- One sheet of a servo motor's stator. The stack, 61 mm long, is also the motor's outer casing and sheds its heat.
- Datum: shaft axis, y up.
- Rotor: ten magnet poles, 102 mm across, needing 1 mm of clear gap; 2000 rpm.
- Winding: twelve coils, one on each tooth, laid by a needle 2.5 mm wide.
- End castings: 174 mm across flats that reach ±54 mm, with corners stepped in to 86.6 mm from the axis. The outlines must match.
- Four M6 bolts at radius 91, from 30° every 90°; a 6 mm spring pin at (30, 77).
- Torque up to 43 N m on the stack.
- 183,000 a year.

Ten poles at 2000 rpm turn the field over at 167 Hz, so the sheet is 0.5 mm electrical steel, M400-50A. At 183,000 a year a progressive die is the clear choice: holes, slots, bore, then blank.

The bore is 104 mm for the 1 mm gap. Twelve teeth, 14 mm wide, carry the coils. The slot mouths are 3.5 mm, which passes the needle with 0.5 mm on each side. Behind the slots at least 13.6 mm of steel remains, except at the pin's hole, which leaves 8 mm inside it and 7 mm outside. This steel carries only about half a tooth's flux each way, so the teeth saturate first.

The outline follows the castings. That puts the bolts into the corners, outside the flux path, with about 5 mm of steel between each 6.6 mm hole and the edge. The pin's hole is 6 mm, so the pin bites every sheet.

The part in CadQuery (millimetres):

```python
"""Stator lamination."""

from math import cos, radians, sin
import cadquery as cq

SIDE = 174
HALF = SIDE / 2
BAND, BAND_R = 54, 4                    # half the width of each flat, and its edge
DIAGONAL, ROOT_R = 68.5, 4              # where the stepped corner's slant begins; it clears the washers of the motor's M12 mounting bolts, at radius 100
CLEAR = {3: 3.4, 4: 4.5, 5: 5.5, 6: 6.6}                                      # ISO 273
BOLT_R = 91
TIE_ANGLE = 30
DOWEL_D = 6
DOWEL_AT = (30, 77)
SLOTS, STATOR_SHEET, STATOR_BORE = 12, 0.5, 104
SLOT_ANGLE = 360 / SLOTS
TOOTH_W, TOOTH_ROOT, TOOTH_NECK, TIP_R, SLOT_MOUTH = 14, 70.5, 55, 53.3, 3.5
SLOT_R, SLOT_BACK_R = 1, 3


def turn(point, angle):
    """A point of the plane, turned about the origin; a corner radius stays with it."""
    c, s = cos(radians(angle)), sin(radians(angle))
    return (point[0] * c - point[1] * s, point[0] * s + point[1] * c, *point[2:])


def figure(corners):
    """A sketch through (x, y) corners; a third number rounds that corner."""
    points = [c[:2] for c in corners]
    sketch = cq.Sketch().polygon([*points, points[0]])
    for x, y, radius in corners:
        sketch = sketch.vertices(cq.selectors.NearestToPointSelector((x, y, 0))).fillet(radius).reset()
    return sketch


def body_outline():
    """Four flats with stepped corners."""
    quarter = [(HALF, -BAND, BAND_R), (HALF, BAND, BAND_R), (DIAGONAL, BAND, ROOT_R), (BAND, DIAGONAL, ROOT_R)]
    return [turn(p, a) for a in range(0, 360, 90) for p in quarter]


def in_slot(point):
    """From the coordinates of a tooth to those of the slot beside it."""
    return turn(point, -SLOT_ANGLE / 2)


def both_sides(half, *middle):
    return [*half, *middle, *[(p[0], -p[1], *p[2:]) for p in reversed(half)]]


def slot_back():
    return (TOOTH_ROOT / cos(radians(SLOT_ANGLE / 2)), 0, SLOT_BACK_R)


def slot_outline():
    """One slot about its own middle line, from inside the bore outward."""
    mouth = -SLOT_MOUTH / 2
    return both_sides([(STATOR_BORE / 2 - 2, mouth, 0.5), (TIP_R, mouth, 0.5), in_slot((TOOTH_NECK, TOOTH_W / 2, SLOT_R)), in_slot((TOOTH_ROOT, TOOTH_W / 2, SLOT_R))], slot_back())


SLOT_ANGLES = [SLOT_ANGLE * (k + 0.5) for k in range(SLOTS)]

part = (
    cq.Workplane("XY")
    .placeSketch(figure(body_outline()))
    .extrude(STATOR_SHEET)
    .faces(">Z")
    .workplane(origin=(0, 0, 0))
    .hole(STATOR_BORE)
    .pushPoints([DOWEL_AT])
    .hole(DOWEL_D)
    .polarArray(BOLT_R, TIE_ANGLE, 360, 4)
    .hole(CLEAR[6])
)

slot = cq.Workplane("XY").placeSketch(figure(slot_outline())).extrude(STATOR_SHEET)
for angle in SLOT_ANGLES:
    part = part.cut(slot.rotate((0, 0, 0), (0, 0, 1), angle))

result = part
```
